This shaft crosses a robot's shoulder. It takes torque from a reducer on the left to a chain wheel, and carries two loose idler wheels.

Positions are from the arm's middle plane, positive to the left:
- Reducer output: face at 67, bore 16 mm, boss 32 mm; eight M5 screws on a 24 mm circle, entering 5.7 mm.
- Ball bearing, bore 20, from 50 to 57.
- Chain wheel: bore 20, hub from 25.5 to 45.5; key 6 x 6 x 18 centred at 36, its floor 6.5 mm from the axis. The wheel's own M4 set screw, at 41, bears on the shaft and keeps the wheel in place endways.
- Idlers on bearings of bore 15, between 24.5 and -24.5; each has two chains, 11 and 22 from the middle plane, which pull up to 206 N each.
- End bearing, bore 15, from -46 to -51.

Peak torque is 40 N m, both ways; the drive chain then pulls 1,382 N at 33. All wheels and bearings go on from the right. Two a year.

Everything slides on from the right, so the diameters step up toward the left: 15, 20, then a flange of 32 mm that matches the reducer's boss.

The flange is one with the shaft; a separate one would need another joint for 40 N m. The M5 screws enter only 5.7 mm, little more than their own diameter, which calls for strong threads. That and the bending lead to 42CrMo4, turned against the tailstock.

The chain bends the shaft between bearings 102 mm apart. The far bearing takes 1,382 x 20.5 / 102 = 278 N. At the step to 15 mm, 73 mm from it, that makes 20 N m, or 61 MPa. The idlers' four chains, if all pulled the same way as the drive chain, would add 206 x (26.5 + 37.5 + 59.5 + 70.5) x 29 / 102 = 11,400 N mm, or 11.4 N m, which brings the step to 96 MPa. Torsion in the 20 mm part is 25 MPa before the keyway's notch, so there is ample reserve.

The bearing's journal is 0.01 mm over 20 for a tight fit, while the wheel's seat is 0.02 under so that the wheel slides. A 3 mm pilot centres the reducer.

CAD program (build123d, mm):

```python
"""Elbow drive shaft."""

from build123d import *

SLIP = 0.02  # comes off a pilot or a shaft that slides into its seat
PRESS = 0.01  # goes onto the bearing journals of 20 and more (k5), and comes off thinner ones, which slide in (g6)
BEARINGS = {"6800": (10, 19, 5), "6802": (15, 24, 5), "6902": (15, 28, 7), "6803": (17, 26, 5), "6804": (20, 32, 7), "6810": (50, 65, 7)}
JOURNAL_R = {size: (bore + (PRESS if bore >= 20 else -PRESS)) / 2 for size, (bore, _, _) in BEARINGS.items()}
CHEEK_OUT = 66
CUP_Z = 1
CUP_BOSS_R = 16
CUP_BORE_R = 8
CUP_PCD = 24
CUP_SCREWS = 8
OUTPUT_R, OUTPUT_Z = CUP_BOSS_R, CHEEK_OUT + CUP_Z
JOURNAL_Z = 50
KEYED_Z = (25.5, 45.5)
KEY_W = 6
KEY_L = 18
KEY_Z = 36
IDLER_Z = (8.5, 24.5)
UPPER_IN = 46
CUT = Mode.SUBTRACT


def chamfered(points):
    """Corners (r, z) of a turned section; a third figure breaks that corner."""
    out = []
    for before, p, after in zip(points[-1:] + points, points, points[1:] + points[:1]):
        here = Vector(p[:2])
        out += [tuple(here + (Vector(q[:2]) - here).normalized() * p[2])[:2] for q in (before, after)] if len(p) > 2 else [p]
    return out


def half_section(points):
    with BuildSketch(Plane.XZ) as section:
        with BuildLine():
            Polyline(chamfered(points), close=True)
        make_face()
    return section.sketch


JOURNAL_END = JOURNAL_Z + BEARINGS["6804"][2]
AXLE_R = JOURNAL_R["6802"]
KEYED_R, SHAFT_FLANGE_Z = 10, JOURNAL_END + 0.5
DRIVE_SHAFT_SECTION = [(0, -UPPER_IN - 5), (AXLE_R, -UPPER_IN - 5, 0.8), (AXLE_R, IDLER_Z[1]), (8.8, IDLER_Z[1]), (8.8, KEYED_Z[0]), (KEYED_R - SLIP / 2, KEYED_Z[0], 0.5), (KEYED_R - SLIP / 2, JOURNAL_Z - 2),
                       (JOURNAL_R["6804"], JOURNAL_Z - 1), (JOURNAL_R["6804"], JOURNAL_END), (11.8, JOURNAL_END), (11.8, SHAFT_FLANGE_Z), (OUTPUT_R, SHAFT_FLANGE_Z, 0.3), (OUTPUT_R, OUTPUT_Z, 0.3),
                       (CUP_BORE_R - SLIP, OUTPUT_Z), (CUP_BORE_R - SLIP, OUTPUT_Z + 3, 0.5), (0, OUTPUT_Z + 3)]
KEY_FLOOR = 6.5

with BuildPart() as shaft:
    revolve(half_section(DRIVE_SHAFT_SECTION), Axis.Z)
    with Locations((0, 0, OUTPUT_Z)):
        with PolarLocations(CUP_PCD / 2, CUP_SCREWS):
            Hole(2.5, OUTPUT_Z - SHAFT_FLANGE_Z - 1.2)
    with BuildSketch(Plane.YZ.offset(KEY_FLOOR)):
        with Locations((0, KEY_Z)):
            SlotOverall(KEY_L, KEY_W, rotation=90)
    extrude(amount=KEY_W, mode=CUT)

result = shaft.part
```
